A million of these double gears a year go into small gearboxes, ten to a robot vacuum. Each turns freely on a fixed 2 mm steel pin and slows its input by 3:1. Pins stand 10 mm apart. It is driven by a 10-tooth pinion and drives a 30-tooth gear, both 20 degree involutes of module 0.5, shifted by +0.4 and -0.4. From the fixed face below it, the driving pinion covers at least -0.3 to 3.7 and the driven gear 3.7 to 6.7; another fixed face is at 7.4. The first gear in a train turns at 2,300 rpm. The last one passes 6 N at its small teeth when a tyre slips, and 15 N for up to 2 s when a wheel jams.

A gear that runs on a steel pin with little care wants acetal, and a million a year want one moulding with both sets of teeth.

The 3:1 step and the 10 mm centres fix 30 teeth on the large wheel and 10 on the small one. So few teeth would be undercut, so the pinion is shifted out by 0.4 and the wheel in. Tip radii of 3.15 and 7.9 leave 0.18 to the mating roots.

The wheel is 3 thick and the pinion 4 long. Together they leave 0.4 of end float. The bore is 2.1, with a lead-in at the wheel's end, and 0.87 of wall remains under the pinion's teeth.

With 15 N at the tip of a tooth, 1.1 above a root 0.75 thick and 3 wide, the stress is 15 × 1.1 / (3 × 0.75² / 6) = 59 MPa. That is close to yield, and bearable only because it is brief; at 6 N it is 23.

The model, in FreeCAD:

```python
"""Cluster gear."""

import math
import FreeCAD as App
import Part
from FreeCAD import Vector

LEAD = 0.3  # lead-in chamfer
MODULE, PINION_TEETH, WHEEL_TEETH, SHIFT, BACKLASH = 0.5, 10, 30, 0.4, 0.16
PINION_TIP, WHEEL_TIP, PINION_ROOT, WHEEL_ROOT = 3.15, 7.9, 1.92, 6.67  # radii; the teeth run from 0.16 under the centres to 0.3 over, and the play is 0.15
GEAR_FACE = 3
PINION_FACE = 4
GEAR_BORE = 2.1


def hole(d, depth, lead=LEAD):
    """A pin hole from its mouth at z = 0, which has a lead-in, to depth."""
    return [Part.makeCylinder(d / 2, depth), Part.makeCone(d / 2 + lead, d / 2, lead)]


def teeth(count, shift, tip, root, start):
    pitch, pressure = MODULE * count / 2, math.radians(20)
    base, foot = pitch * math.cos(pressure), root + MODULE / 4
    thick = MODULE * (math.pi / 2 + 2 * shift * math.tan(pressure)) - BACKLASH / 2
    involute = lambda r: math.tan(math.acos(base / r)) - math.acos(base / r)
    half = lambda r: thick / 2 / pitch + involute(pitch) - involute(r)
    point = lambda r, angle: Vector(r * math.cos(angle), r * math.sin(angle), 0)
    step, flank = 2 * math.pi / count, (base, (base + tip) / 2, tip)
    outline = []
    for k in range(count):
        middle = (k + start) * step
        gap = (middle + half(base), middle + step - half(base))
        outline += [
            Part.Arc(*[point(r, middle - half(r)) for r in flank]),
            Part.LineSegment(point(tip, middle - half(tip)), point(tip, middle + half(tip))),
            Part.Arc(*[point(r, middle + half(r)) for r in flank[::-1]]),
            Part.LineSegment(point(base, gap[0]), point(foot, gap[0])),
            Part.Arc(point(foot, gap[0]), point(root, middle + step / 2), point(foot, gap[1])),
            Part.LineSegment(point(foot, gap[1]), point(base, gap[1])),
        ]
    return Part.Face(Part.Wire([curve.toShape() for curve in outline]))


def pinion_teeth():
    return teeth(PINION_TEETH, SHIFT, PINION_TIP, PINION_ROOT, 0)


def wheel_teeth():
    return teeth(WHEEL_TEETH, -SHIFT, WHEEL_TIP, WHEEL_ROOT, 0.5)


gear = wheel_teeth().extrude(Vector(0, 0, GEAR_FACE))
gear = gear.fuse(pinion_teeth().extrude(Vector(0, 0, GEAR_FACE + PINION_FACE))).removeSplitter()
for tool in hole(GEAR_BORE, GEAR_FACE + PINION_FACE):
    gear = gear.cut(tool)

result = gear
Part.show(result)
```
